Operators refuel this drone in the field, in gloves, and need a tight cap on its filler. The tank breathes elsewhere, so the cap has no vent.

Datum: the rim of the filler neck, on its centre line, z up, mm. The neck has an external M42 × 1.5 thread from z -15 up to a 1 mm chamfer at the rim, and a bore of 36. A flat rubber ring, 42.6 outside, 30 inside and 2 thick, seals on the rim. It should be squeezed by 0.4 and must not fall out when the cap is off.

A flange of 68 diameter surrounds the neck at z -23, with two screw heads 2.2 high on a 56 circle. The cap must stay above them when tight.

It is tightened by hand only. Petrol, rain and vibration from a two-stroke engine act on it. Twelve a year.

A gloved hand needs something to hold, so the cap is 50 mm across with eight flutes 1.5 mm deep down its side. I turn it from 6061, which suits petrol, and a dozen a year come straight off the bar.

It is 20 mm tall: a 4 mm top and a 16 mm skirt. The M42 × 1.5 thread fills the lower 12 mm, about eight turns, so that vibration has a long way to go before the cap is off. That keeps it on, not tight: about a quarter of a turn back (0.4 / 1.5 = 0.27) the seal has lost its squeeze, and petrol can leak. Only the rubber's grip holds the cap tight, so the operator must try it by hand before each flight. Tight, the skirt ends 14.4 mm below the neck's rim and clears the screw heads by more than 6 mm.

Above the thread is a relief 4 mm high and 43 mm across. It gives the threading tool its run-out, and it also keeps the seal: the 42.6 mm ring lies in it loosely but can't drop past the smaller crests of the thread.

At the bottom of a flute 2 mm of wall remains over the relief.

CAD program (CadQuery, mm):

```python
"""Filler cap."""

import cadquery as cq

RELIEF = 4
FILLER_D = 40
FILLER_CAP_D = 50
FILLER_CAP_H = 20


def turned(*profile):
    """A solid of revolution about z from (radius, z) corners."""
    return cq.Workplane("XZ").polyline(profile).close().revolve(360, (0, 0), (0, 1))


FILLER_THREAD = FILLER_D + 2
FILLER_FLUTES, FILLER_FLUTE_D = 8, 11
FILLER_FLUTE_R = (FILLER_CAP_D + FILLER_FLUTE_D) / 2 - 1.5


def filler_cap_profile():
    """z = 0 is the underside of the cap's top, where the seal lies: 1.6 above the neck's rim when tight."""
    r, thread, rim = FILLER_CAP_D / 2, FILLER_THREAD / 2, 4 - FILLER_CAP_H
    return [(0, 0), (thread + 0.5, 0), (thread + 0.5, -RELIEF), (thread, -RELIEF), (thread, rim), (r, rim), (r, 2), (r - 2, 4), (0, 4)]


flutes = (
    cq.Workplane("XY")
    .polarArray(FILLER_FLUTE_R, 0, 360, FILLER_FLUTES)
    .circle(FILLER_FLUTE_D / 2)
    .extrude(FILLER_CAP_H, both=True)
)

result = turned(*filler_cap_profile()).cut(flutes)
```
